The body of a hand-cranked milling vise guides the moving jaw and carries the whole clamping force. Lengths run from mid-bed, positive away from the crank; heights from the underside. The moving jaw, 80 mm wide with guides 31.9 mm wide and 4.5 mm deep, slides at 40 mm height between −93 and 49.5 mm. Its nut has a 31.9 mm neck and 45 mm shoulders between 9.5 and 29.95 mm height, enters from the positive end, and lifts with 12 kN. The screw's axis is at 23 mm; its 26 mm thrust washer pushes with 21.7 kN at −89 mm, and an 18 × 8 mm bush sits behind it. The 22 mm flange of the screw's collar turns in a seat in the boss's outer end, 0.1 mm clear of the seat's floor at −98 mm. The fixed jaw's 5.97 mm tongue, 2.8 mm deep, lies at 84.75 mm among four M5 screws, 14 × 66 mm apart. The body turns on a 15.95 mm pin at 21 mm, held by M8 bolts 51.5 mm either side, beside a degree ring. Cutting fluid must drain. Yearly need: 3,000.

The shape is a channel with a boss at one end and ears at the sides, so it is a cored casting in ductile iron, milled and ground where parts run.

The ways lie 32 mm apart, which gives the guides 0.1 mm of play. Their lips are 10 mm thick and undercut to 46 mm, so the nut's shoulders run beneath them with 0.05 mm of play. A rail at 9.5 mm height carries the nut's sole. The channel is open at the fixed jaw's end for the cutter and the nut.

The thrust seat is cut on the inner face of the boss by a tool that passes through the bush's bore. The washer presses on a ring between 18 and 26 mm diameter: 21.7 kN / 276 mm² = 79 MPa.

Two side windows, 38.5 × 15.5 mm, let fluid out to a rimmed trough. The round ears have open slots for the bolts, and one has a flat with an index line.

CAD program (FreeCAD, mm):

```python
"""Body."""

import FreeCAD as App
import Part
from FreeCAD import Vector
from math import radians, sin, tan

DRAFT = 1.5
EDGE = 0.5
CAST_R, BLEND_R = 3, 2  # corners of cores, and blends of the castings
BED_L, JAW_W, BED_H, BED_R, BED_DRAFT = 198, 80, 40, 3, 1
FLANGE_L, FLANGE_W, FLANGE_R, FLOOR = 221, 101, 13, 7.5
RIM_W, RIM_H, RIM_GAP = 5.5, 10, 72
PIVOT_X, EAR_R, EAR_SLOT = 21, 61.5, 10.5
EAR_MOUTH_L, EAR_NECK = 9, 8.4  # under the washer the slot narrows, and keeps a slack bolt upright
PAD_W, PAD_ANGLE, PAD_H, PAD_SLOPE, SPOT_D, SPOT_Z = 86, 64, 12, 15, 17, 11.5
WINDOW_X, WINDOW_L, WINDOW_H, WINDOW_IN = -88, 38.5, 15.5, 18
GAP, LIP_Z, BAY_X, BAY_Z = 32, 30, -60, 35.5
AXIS_Z, BOSS_X, BOSS_R, BOSS_Z = 23, -80, 15.5, 35
ROOM_W, ROOM_Z, UNDERCUT_W = 54, 28, 46  # channel under the ways
RAIL_X, RAIL_W, RAIL_Z = -66, 24, 9.5  # the nut's rail
PASS_W, PASS_D, PASS_Z = 52, 16, 9  # the rim is milled down where the nut goes in
COLLAR_SEAT_D, COLLAR_SEAT_X, THRUST_SEAT_D, THRUST_SEAT_X = 23, -98, 26.4, -89
BUSH_D = 18
INDEX_ANGLE, INDEX_Y = 80, 60  # index line on a flat of the far ear
INDEX_X = PIVOT_X + INDEX_Y / tan(radians(INDEX_ANGLE))
CLOSE_X = 60
PLATE_T = 10.5
FIXED_L = BED_L / 2 - CLOSE_X - PLATE_T
TONGUE_X, TONGUE_W, TONGUE_H = CLOSE_X + PLATE_T + FIXED_L / 2, 6, 3
JAW_SCREW_GRID = (14, 66)
M5 = (5, 4.2)
JAW_TAP = (15, 18)
TICK_DEPTH = 0.25
BOLT_R = 51.5
PIVOT_D = 16

X, Y, Z = Vector(1, 0, 0), Vector(0, 1, 0), Vector(0, 0, 1)


def block(x0, x1, width, z0, z1):
    """A box from x0 to x1 and z0 to z1, centred on y = 0."""
    return Part.makeBox(x1 - x0, width, z1 - z0, Vector(x0, -width / 2, z0))


def rounded_rect(length, width, radius, z):
    """A rectangular wire with round corners, centred on the z axis."""
    x, y = length / 2 - radius, width / 2 - radius
    arcs = [
        Part.makeCircle(radius, Vector(cx, cy, z), Z, angle, angle + 90)
        for cx, cy, angle in ((x, y, 0), (-x, y, 90), (-x, -y, 180), (x, -y, 270))
    ]
    edges = []
    for arc, following in zip(arcs, arcs[1:] + arcs[:1]):
        edges += [arc, Part.makeLine(arc.Vertexes[-1].Point, following.Vertexes[0].Point)]
    return Part.Wire(edges)


def slot(x, y, length, width, z0, z1):
    """A slot along y from z0 to z1, centred on x and y."""
    r = width / 2
    s = length / 2 - r
    a, b = Vector(x + r, y - s, z0), Vector(x + r, y + s, z0)
    c, d = Vector(x - r, y + s, z0), Vector(x - r, y - s, z0)
    wire = Part.Wire([
        Part.LineSegment(a, b).toShape(),
        Part.Arc(b, Vector(x, y + length / 2, z0), c).toShape(),
        Part.LineSegment(c, d).toShape(),
        Part.Arc(d, Vector(x, y - length / 2, z0), a).toShape(),
    ])
    return Part.Face(wire).extrude(Vector(0, 0, z1 - z0))


def edges_along(shape, axis):
    """The straight edges of a shape that run along an axis."""
    return [
        e for e in shape.Edges
        if isinstance(e.Curve, Part.Line) and abs(e.Curve.Direction.dot(axis)) > 0.99999
    ]


def pad_outline(inset, z):
    """The corners of the two pads, moved in by inset, back to the first one."""
    pad_l = EAR_R + 10 - inset
    foot_x = PAD_W / 2 - inset / sin(radians(PAD_ANGLE))
    tip_x = foot_x - pad_l / tan(radians(PAD_ANGLE))
    points = [
        (foot_x, 0), (tip_x, pad_l), (-tip_x, pad_l),
        (-foot_x, 0), (-tip_x, -pad_l), (tip_x, -pad_l), (foot_x, 0),
    ]
    return [Vector(x, y, z) for x, y in points]


def body_ears():
    """The two round ears, each with a tapering pad for its bolt."""
    low = pad_outline(0, FLOOR)
    high = pad_outline((PAD_H - FLOOR) * tan(radians(PAD_SLOPE)), PAD_H)
    outlines = [low, high]
    outlines += [[a, b, c, d, a] for a, b, c, d in zip(low, low[1:], high[1:], high)]
    faces = [Part.Face(Part.makePolygon(points)) for points in outlines]
    pads = Part.makeSolid(Part.makeShell(faces))

    ears = block(-1.5 * EAR_R, 1.5 * EAR_R, 4 * EAR_R, 0, FLOOR).fuse(pads)
    edges = []
    for e in ears.Edges:
        c = e.CenterOfMass
        foot = abs(c.z - FLOOR) < 0.1 and e.Length < 2 * EAR_R
        top = c.z > PAD_H - 0.1 and c.x < -1 and c.y > 1
        if foot or top:
            edges.append(e)
    ears = ears.makeFillet(2.2, edges)
    ears = ears.common(Part.makeCone(EAR_R, EAR_R - BED_H * tan(radians(DRAFT)), BED_H))
    edges = [
        e for f in ears.Faces if isinstance(f.Surface, Part.Cone)
        for e in f.Edges if e.BoundBox.ZMin > 1
    ]
    return ears.makeFillet(1, edges)


def body_form():
    """The outside of the body casting."""
    spread = (BED_H - FLOOR) * tan(radians(BED_DRAFT))
    inset = FLOOR * tan(radians(DRAFT))
    flange_top = rounded_rect(FLANGE_L - 2 * inset, FLANGE_W - 2 * inset, FLANGE_R - inset, FLOOR)
    flange = Part.makeLoft(
        [rounded_rect(FLANGE_L, FLANGE_W, FLANGE_R, 0), flange_top], True, True
    )
    trough = block(-FLANGE_L / 2 + RIM_W, FLANGE_L / 2 - RIM_W, FLANGE_W - 2 * RIM_W, FLOOR, RIM_H)
    trough = trough.makeFillet(FLANGE_R - RIM_W, edges_along(trough, Z))

    # round the coolant trough, open at the ears
    rim = Part.Face(flange_top).extrude(Vector(0, 0, RIM_H - FLOOR))
    rim = rim.cut(trough)
    rim = rim.cut(block(PIVOT_X - RIM_GAP / 2, PIVOT_X + RIM_GAP / 2, 2 * FLANGE_W, FLOOR, RIM_H))
    rim = rim.makeFillet(2.5, [
        e for e in edges_along(rim, Z) if abs(e.CenterOfMass.x - PIVOT_X) < RIM_GAP / 2 + 1
    ])
    rim = rim.makeFillet(2.3, [e for e in rim.Edges if e.CenterOfMass.z > RIM_H - 0.001])

    bed = Part.makeLoft([
        rounded_rect(BED_L + 2 * spread, JAW_W + 2 * spread, BED_R + spread, FLOOR),
        rounded_rect(BED_L, JAW_W, BED_R, BED_H),
    ], True, True)

    form = flange.fuse(rim).removeSplitter()
    form = form.fuse(body_ears().translated(Vector(PIVOT_X, 0, 0))).removeSplitter()
    form = form.fuse(bed).removeSplitter()
    return form.makeFillet(BLEND_R, [
        e for f in form.Faces if f.BoundBox.ZLength > BED_H / 2
        for e in f.Edges if e.BoundBox.ZMax < BED_H / 2
    ])


def body_room():
    """The cored channel and side windows."""
    end = BED_L / 2 + 4
    bay = block(BOSS_X, BAY_X, ROOM_W, FLOOR, BAY_Z)
    edges = []
    for e in bay.Edges:
        c = e.CenterOfMass
        if c.x < BAY_X - 1 and not (c.x < BOSS_X + 1 and c.z > BAY_Z - 1):
            edges.append(e)
    bay = bay.makeFillet(CAST_R, edges)

    channel = block(BAY_X, end, ROOM_W, FLOOR, ROOM_Z)
    channel = channel.makeFillet(CAST_R, edges_along(channel, X))

    rail = block(RAIL_X, BED_L / 2, ROOM_W, 0, FLOOR)
    rail = rail.fuse(block(RAIL_X, BED_L / 2, RAIL_W, 0, AXIS_Z)).removeSplitter()
    rail = rail.makeFillet(2.5, [
        e for e in edges_along(rail, X)
        if abs(e.CenterOfMass.z - FLOOR) < 0.1 and abs(e.CenterOfMass.y) < ROOM_W / 2 - 1
    ])
    rail = rail.common(block(RAIL_X, BED_L / 2, ROOM_W, 0, RAIL_Z))

    window_y = JAW_W / 2 + 4
    window = Part.makeBox(
        WINDOW_L, window_y - WINDOW_IN, WINDOW_H, Vector(WINDOW_X, -window_y, FLOOR)
    )
    window = window.makeFillet(2.5, edges_along(window, Y))

    room = bay.fuse(channel).fuse(block(BOSS_X, end, GAP, AXIS_Z, BED_H)).cut(rail)
    return room.fuse(window).fuse(window.mirror(Vector(0, 0, 0), Y)).removeSplitter()


def boss_notch():
    """The room between the ways over the screw boss."""
    boss = Part.makeCylinder(
        BOSS_R, BOSS_X + FLANGE_L / 2, Vector(BOSS_X, 0, AXIS_Z), Vector(-1, 0, 0)
    )
    notch = block(-FLANGE_L / 2, BOSS_X, GAP, BOSS_Z, BOSS_Z + BED_H).cut(boss)
    return notch.makeFillet(CAST_R, [
        e for e in edges_along(notch, X) if abs(e.CenterOfMass.y) < GAP / 2 - 1
    ])


body = body_form().cut(body_room()).cut(boss_notch()).removeSplitter()
body = body.makeChamfer(EDGE, [
    e for e in edges_along(body, X)
    if e.CenterOfMass.z > BED_H - 0.001 and abs(e.CenterOfMass.y) < GAP
])
body = body.cut(block(RAIL_X, BED_L, UNDERCUT_W, AXIS_Z, LIP_Z))
body = body.cut(slot(FLANGE_L / 2, 0, PASS_W, PASS_D, PASS_Z, PASS_Z + RIM_H))
body = body.cut(
    block(TONGUE_X - TONGUE_W / 2, TONGUE_X + TONGUE_W / 2, FLANGE_W, BED_H - TONGUE_H, BED_H)
)

for d, depth in zip(M5, JAW_TAP):
    for x in (-JAW_SCREW_GRID[0] / 2, JAW_SCREW_GRID[0] / 2):
        for y in (-JAW_SCREW_GRID[1] / 2, JAW_SCREW_GRID[1] / 2):
            body = body.cut(
                Part.makeCylinder(d / 2, depth, Vector(TONGUE_X + x, y, BED_H - depth))
            )

for d, x0, x1 in (
    (COLLAR_SEAT_D, -BED_L / 2 - 2, COLLAR_SEAT_X),
    (BUSH_D, COLLAR_SEAT_X, BOSS_X),
    (THRUST_SEAT_D, THRUST_SEAT_X, BOSS_X + 1),
):
    body = body.cut(Part.makeCylinder(d / 2, x1 - x0, Vector(x0, 0, AXIS_Z), X))

body = body.cut(Part.makeCylinder(PIVOT_D / 2, PAD_H, Vector(PIVOT_X, 0, 0)))
for length, width in ((2 * (EAR_R - BOLT_R) + EAR_NECK, EAR_NECK), (2 * EAR_MOUTH_L, EAR_SLOT)):
    for y in (EAR_R, -EAR_R):
        body = body.cut(slot(PIVOT_X, y, length, width, 0, PAD_H))
for y in (BOLT_R, -BOLT_R):
    body = body.cut(Part.makeCylinder(SPOT_D / 2, PAD_H, Vector(PIVOT_X, y, SPOT_Z)))

# flat and index line
flat = Part.makeBox(EAR_R, PAD_H, PAD_H, Vector(INDEX_X - EAR_R / 2, INDEX_Y, 0))
tick_x = TICK_DEPTH * sin(radians(60))
tick = Part.Face(Part.makePolygon([
    Vector(INDEX_X, INDEX_Y - TICK_DEPTH, 0),
    Vector(INDEX_X + tick_x, INDEX_Y + TICK_DEPTH / 2, 0),
    Vector(INDEX_X - tick_x, INDEX_Y + TICK_DEPTH / 2, 0),
    Vector(INDEX_X, INDEX_Y - TICK_DEPTH, 0),
])).extrude(Vector(0, 0, PAD_H))
result = body.cut(flat).cut(tick).removeSplitter()
Part.show(result)
```
